Grippers of different makes bolt to a robot's last axis through this piece. Its front must follow ISO 9409-1-125-6-M10: six M10 threads on a 125 mm circle, an 80 mm centring bore and a 10 mm pin hole on that circle. Our own gripper also centres on a 160 mm rim, in a recess 3 mm deep. Behind it is a bought reducer's output face, 124 mm across, with an 80 mm spigot 5 mm long, nine M8 threads on a 100 mm circle in three groups, and two 10 mm pin holes on a 98 mm circle. It passes 1,750 N m of torque at peak and 0.5 kN m of tilt. Anything thicker puts the load further from the wrist. Volume: 60 a year.

Grippers are changed often, so the threads should be in steel. I turn the ring from thick C45 tube, then drill, tap and ream it.

It is 159.94 mm across, to enter the gripper's recess, and 18 mm thick. That gives the M10 screws a thread right through and lets the nine M8 heads sink 9 mm, below the tool face. One 80 mm bore serves both sides: the reducer's spigot fills the rear 5 mm and a gripper's pilot can use the front.

At about 25 kN each, the M8 screws hold 9 × 25 × 0.05 × 0.15 = 1.7 kN m by friction. That is just short of the peak, so two 10 mm pins back them up. The M8 counterbores are kept to 14 mm, which leaves 5 mm of steel to the nearest M10 thread. A 6 mm bore in the rim takes the gauge that sets the axis to zero.

CAD program (OpenSCAD, mm):

```openscad
// Tool flange.

$fn = 96;

PLAY = 0.06;
// ISO 9409-1-125-6-M10
FLANGE_D = 160;
FLANGE_T = 18;
FLANGE_CIRCLE = 125;
FLANGE_BORE = 80;
GAUGE_BORE = [6, 8];  // the two links of each axis have one side by side; a gauge's two pins drop in at the mastering pose, which fixes the motor's turn

HAND_CARRIER_CIRCLE = 100;
HAND_CARRIER_GRIP = 9;
HAND_CARRIER_CLEARANCE = 9;  // M8
HAND_CARRIER_COUNTERBORE = 14;
TOOL_BOLT_D = 10;
DOWEL_D = 10;
DOWEL_DEPTH = 11;
WRIST_DOWEL_CIRCLE = 98;

eps = 0.01;

module polar(radius, degrees) {
    rotate([0, 0, degrees]) translate([radius, 0, 0]) children();
}

module circle_of(d, count, first = 0) {
    for (k = [0 : count - 1]) polar(d / 2, first + k * 360 / count) children();
}

// Groups of holes on a circle, each spread about its middle by the given angles.
module groups_of(d, count, spread, first = 0) {
    for (k = [0 : count - 1], a = spread)
        polar(d / 2, first + k * 360 / count + a) children();
}

// A reamed blind hole that goes down from z = 0.
module ream(d, depth) {
    // Diameter and depth of the drill that goes before the reamer.
    pilot = d - 0.3;
    deep = depth + 2;
    rotate_extrude()
        polygon([
            [0, eps], [d / 2, eps], [d / 2, -depth],
            [pilot / 2, -depth], [pilot / 2, -deep],
            [0, -deep - pilot / 2 * tan(31)]
        ]);
}

module through(d) {
    translate([0, 0, -eps]) cylinder(d = d, h = FLANGE_T + 2 * eps);
}

module flange_ring() {
    outside = (FLANGE_D - PLAY) / 2;
    inside = FLANGE_BORE / 2;
    rotate_extrude($fn = 360)
        polygon([
            [outside - 1, 0], [outside, 1], [outside, FLANGE_T],
            [inside + 0.5, FLANGE_T], [inside, FLANGE_T - 0.5],
            [inside, 0.5], [inside + 0.5, 0]
        ]);
}

difference() {
    flange_ring();

    // seats and clearance for the hand carrier's M8 screws
    groups_of(HAND_CARRIER_CIRCLE, 3, [-18, 0, 18], 60) {
        translate([0, 0, -eps])
            cylinder(d = HAND_CARRIER_COUNTERBORE, h = FLANGE_T - HAND_CARRIER_GRIP + eps);
        through(HAND_CARRIER_CLEARANCE);
    }

    // M10 threads
    circle_of(FLANGE_CIRCLE, 6, 30) through(TOOL_BOLT_D);

    // dowel
    translate([FLANGE_CIRCLE / 2, 0, 0]) rotate([180, 0, 0]) ream(DOWEL_D, DOWEL_DEPTH);

    // carrier's dowels
    for (a = [120, 240]) polar(WRIST_DOWEL_CIRCLE / 2, a) through(DOWEL_D);

    // mastering bore
    polar(FLANGE_D / 2, 135)
        translate([0, 0, FLANGE_T - 6])
            rotate([0, 90, 0]) ream(GAUGE_BORE[0], GAUGE_BORE[1]);
}
```
